- Needed: 150 a year, one in each hanging delta robot. It braces three upright brackets against each other and carries the drive that turns the tool.
- Datum: the robot's vertical axis, and the level of the bracket screws.
- The brackets' inner faces stand 51 mm from the axis, facing it from 30°, 150° and 270°. They are already located, so the plate must not force them. Each offers one M6 x 30 screw, at (27, -51) and that point turned by 120° and 240°; 11.5 mm projects from the face.
- The plate is lifted in from below, between three arm hubs that stand 44 mm from the axis at 0°, 120° and 240°.
- Drive, on top: a 45 mm round tube, its foot 4 mm above the datum level and its gearbox 18 mm higher, held together from below by four M3 x 35 screws on a 38 mm circle at 60°, 150°, 240° and 330°. A 3 mm dowel stands on that circle at 285°.
- A joint 31 mm across is lowered through the middle.
- A hex key must reach in from 150°, 8.5 mm off centre toward 60°, from 1.5 mm above the datum level upward.
- Loads: 6 N m, and in an overrun 2.4 kN upward, or 1.8 kN upward with 0.65 kN sideways, at the joint's centre 21 mm below the datum level.

The brackets are located elsewhere, so this plate must fill the space between them without pushing. Its three bracket faces lie 50.5 mm from the axis, and each 0.5 mm gap takes a gauged shim at the screw.

It is milled from 6061, 12 mm thick, which leaves 3 mm above and below the M6 threads in its edges. In an overrun each of those screws carries 2.4 / 3 = 0.8 kN, and each M3 screw 0.6 kN. Where the push leans, its 0.65 kN sideways acts 43 mm below the gearbox's face, and the worst M3 screw carries 1.8 / 4 + 0.65 x 43 / 38 = 1.2 kN. An M3 screw of class 8.8 has a proof load of 2.9 kN, so it holds.

The three free sides are cut back to 43 mm from the axis, and pass the arm hubs with 1 mm to spare. The middle hole is 32 mm, so the 31 mm joint passes with 0.5 mm a side. A recess 45 mm across and 2 mm deep centres the drive's tube, and a 3.05 mm hole takes the dowel that clocks it. A slot 6 mm wide and 4.5 mm deep in the top face lets the hex key in.

The model, in build123d:

```python
"""Tie plate. Braces the three brackets, which are already located, and carries the drive that turns the tool.

z = 0 is its underside, 6 mm below the level of the bracket screws. TIE_SCREW_Z, CARDAN_Z and KEY_WAY_Z count from 43 mm below that level."""

from math import cos, radians, sin, tan
from build123d import *

ARM_ANGLES = (0, 240, 120)
SHOULDER_R = 80
PITCH = {3: 0.5, 4: 0.7, 5: 0.8, 6: 1, 10: 1.5}
TAP_DRILL = {3: 2.5, 4: 3.3, 5: 4.2, 6: 5, 10: 8.5}
CLEARANCE = {3: 3.4, 4: 4.5, 5: 5.5, 6: 6.6}
DRILL_POINT = 140
LEAD_IN, SMALL_LEAD_IN = 0.5, 0.3
DOWEL_PLAY = 0.05
SMALL_DOWEL_D = 3
BRACKET_Y = -51  # its inner face
FRAME_THREAD = 14
TIE_SCREW_X, TIE_SCREW_Z = 53, 43
TIE_T, TIE_EDGE_X = 12, 43
TIE_HOLE_D, TIE_RECESS_DEPTH = 32, 2
TIE_SHIM = (12, 6.1, 0.5)  # DIN 988; the gap to each bracket is gauged, and filled with 0.3 to 0.7
TURN_D = 45
TURN_PCD = 38
MOUNT_DOWEL_ANGLE = 285
KEY_WAY_TURN, KEY_WAY_W = 60, 6  # with the joint turned so far, a hex key reaches its screws through this plate and the drive's tube
CARDAN_Z = 22
YOKE_SCREW_R = 8.5
YOKE_SCREWS_Z = (25.5, 34)


def polar(r, angle):
    return r * cos(radians(angle)), r * sin(radians(angle))


def circle_of(pcd, count, start=0):
    return [polar(pcd / 2, start + k * 360 / count) for k in range(count)]


def turned_by(point, angle):
    x, y = polar(1, angle)
    return point[0] * x - point[1] * y, point[0] * y + point[1] * x


def half_section(points):
    """The face that is revolved about Z, from its (diameter, z) corners."""
    return Face(Wire.make_polygon([(d / 2, 0, z) for d, z in points]))


def point_length(d):
    return d / 2 / tan(radians(DRILL_POINT / 2))


def tap_drill_depth(size, thread):
    return thread + 4 * PITCH[size]


class Drilled(BasePartObject):
    """A hole down from the work plane in (diameter, depth) steps, with a countersink of that diameter and the drill's point if asked."""

    def __init__(self, *steps, sink=0, point=False):
        first, (last, bottom) = steps[0][0], steps[-1]
        corners, top = [(0, 0), (sink, 0)] if sink else [(0, 0)], max(sink - first, 0) / 2
        for d, depth in steps:
            corners += [(d, -top), (d, -depth)]
            top = depth
        corners.append((0, -bottom - point * point_length(last)))
        super().__init__(Solid.revolve(half_section(corners), 360, Axis.Z), mode=Mode.SUBTRACT)


class Tapped(Drilled):
    """A blind metric thread with its tap drill's hole."""

    def __init__(self, size, thread):
        super().__init__((size, thread), (TAP_DRILL[size], tap_drill_depth(size, thread)), point=True)


def facing(origin, normal):
    return Plane(origin, z_dir=normal)


TIE_FACE_Y = BRACKET_Y + TIE_SHIM[2]
TIE_CORNERS = [(TIE_EDGE_X, (-TIE_FACE_Y - TIE_EDGE_X * cos(radians(30))) / sin(radians(30))), (TIE_EDGE_X, TIE_FACE_Y)]
TIE_OUTLINE = [turned_by(corner, a) for a in ARM_ANGLES for corner in TIE_CORNERS]
TIE_SIDE_HOLES = [((*turned_by((SHOULDER_R - TIE_SCREW_X, TIE_FACE_Y), a), TIE_T / 2), (*polar(1, a - 90), 0)) for a in ARM_ANGLES]
MOUNT_SCREWS, MOUNT_DOWEL = circle_of(TURN_PCD, 4, KEY_WAY_TURN), polar(TURN_PCD / 2, MOUNT_DOWEL_ANGLE)
KEY_WAY_Z = [CARDAN_Z + z + side * KEY_WAY_W / 2 for z, side in zip(YOKE_SCREWS_Z, (-1, 1))]  # the key's way: its floor in this plate, its roof in the drive's tube
TIE_KEY_WAY_DEPTH = TIE_SCREW_Z + TIE_T / 2 - KEY_WAY_Z[0]

with BuildPart() as tie:
    with BuildSketch():
        Polygon(*TIE_OUTLINE, align=None)
    extrude(amount=TIE_T, dir=(0, 0, 1))
    with Locations((0, 0, TIE_T)):
        Drilled((TURN_D, TIE_RECESS_DEPTH), sink=TURN_D + 2 * LEAD_IN)
    with Locations((0, 0, TIE_T - TIE_RECESS_DEPTH)):
        Drilled((TIE_HOLE_D, TIE_T), sink=TIE_HOLE_D + 2 * SMALL_LEAD_IN)
        with Locations(*MOUNT_SCREWS):
            Drilled((CLEARANCE[3], TIE_T))
        with Locations(MOUNT_DOWEL):
            Drilled((SMALL_DOWEL_D + DOWEL_PLAY, TIE_T), sink=SMALL_DOWEL_D + 2 * SMALL_LEAD_IN)
    with Locations(Rot(0, 0, KEY_WAY_TURN) * Pos(YOKE_SCREW_R, 0, TIE_T)):
        Box(KEY_WAY_W, 2 * TIE_EDGE_X, TIE_KEY_WAY_DEPTH, align=(Align.CENTER, Align.MIN, Align.MAX), mode=Mode.SUBTRACT)
    with Locations(*[facing(at, normal) for at, normal in TIE_SIDE_HOLES]):
        Tapped(6, FRAME_THREAD)

result = tie.part
```
